Four motor speed controllers inside a sealed boat pod lose about 42 W together, and this part must carry the heat out through the floor while keeping water out. The floor has an opening of 80 mm along the boat by 146 mm across. Taking its centre as datum (x along, y across), M5 screw points surround it outside at x = ±51 with y = ±28 and ±84, and at x = 0 with y = ±84; they may be 0.8 mm out. A flat rubber gasket lies between. The controllers, each 50 mm along by 30 mm across, are held by M3 screws at x = ±31, y = ±18 and ±54. Air between the hulls moves at walking pace or more. The mounting face should stay within 35 K of it. Spray and salt below; ten a year.

Heat and sealing both want one solid piece of metal across the opening, so I saw finned 6063 profile to 120 mm. At 184 mm across, it overlaps the opening by about 20 mm all round for the gasket.

Fourteen fins, 30 mm high and 2 mm thick, run along the boat, with the wind. Fins and base between them give about 0.12 m². At walking pace, 1.4 m/s, air takes about 13 W/m²K from fins of this length. That is 1.55 W/K, so 42 W warms it by 27 K, which keeps within the 35 K limit. Fins 20 mm high would give only 0.086 m² and 1.1 W/K; at 38 K they would miss the limit by 3 K. This is to be tested at full thrust.

The fins stand 14 mm apart. That puts all ten fixing holes in the middle of a 12 mm gap, where a washer and a tool fit. The holes are 6.6 mm, which lets the M5 points be 0.8 mm out.

The base is 8 mm thick so that the M3 holes can be blind. They are drilled 5.8 mm deep and leave 2.2 mm of metal, so no controller screw can leak. The metal is left bare; how it lasts in salt is to be tested.

The model, in CadQuery:

```python
"""Heat sink. Closes the opening in the pod's floor: the speed controllers lie on its inner face, and its fins stand in the wind between the hulls."""

import cadquery as cq


def corners(dx, dy):
    return [(i * dx / 2, j * dy / 2) for i in (-1, 1) for j in (-1, 1)]


SINK_HOLE = 6.6
SINK = (120, 184, 8)
SINK_FIN = (30, 2, 14)
SINK_BOLTS = corners(102, 168) + corners(102, 56) + [(0, -84), (0, 84)]
ESC_Y = (-54, -18, 18, 54)
UNIT_HOLES = 62


def unit_holes(at):
    return [(at[0] + k * UNIT_HOLES / 2, at[1]) for k in (-1, 1)]


ESC_SCREWS, ESC_TAP = [p for y in ESC_Y for p in unit_holes((0, y))], (4.8, 5.8)  # depths of thread and drill


def sink_outline():
    """The (y, z) corners of the finned profile, anticlockwise; z = 0 is its flat face."""
    (_, wide, base), (high, thick, pitch) = SINK, SINK_FIN
    fins = [[(y, -base), (y, -base - high), (y + thick, -base - high), (y + thick, -base)] for y in range(-wide // 2, wide // 2, pitch)]
    return [(wide / 2, 0), (-wide / 2, 0), *sum(fins, [])[1:-1]]


sink = (
    cq.Workplane("YZ")
    .polyline(sink_outline())
    .close()
    .extrude(SINK[0] / 2, both=True)
    .copyWorkplane(cq.Workplane("XY"))
    .pushPoints(SINK_BOLTS)
    .circle(SINK_HOLE / 2)
    .cutBlind(-SINK[2])
    .copyWorkplane(cq.Workplane("XY"))
    .pushPoints(ESC_SCREWS)
    .circle(3 / 2)
    .cutBlind(-ESC_TAP[0])
    .copyWorkplane(cq.Workplane("XY"))
    .pushPoints(ESC_SCREWS)
    .circle(2.5 / 2)
    .cutBlind(-ESC_TAP[1])
)

result = sink
```
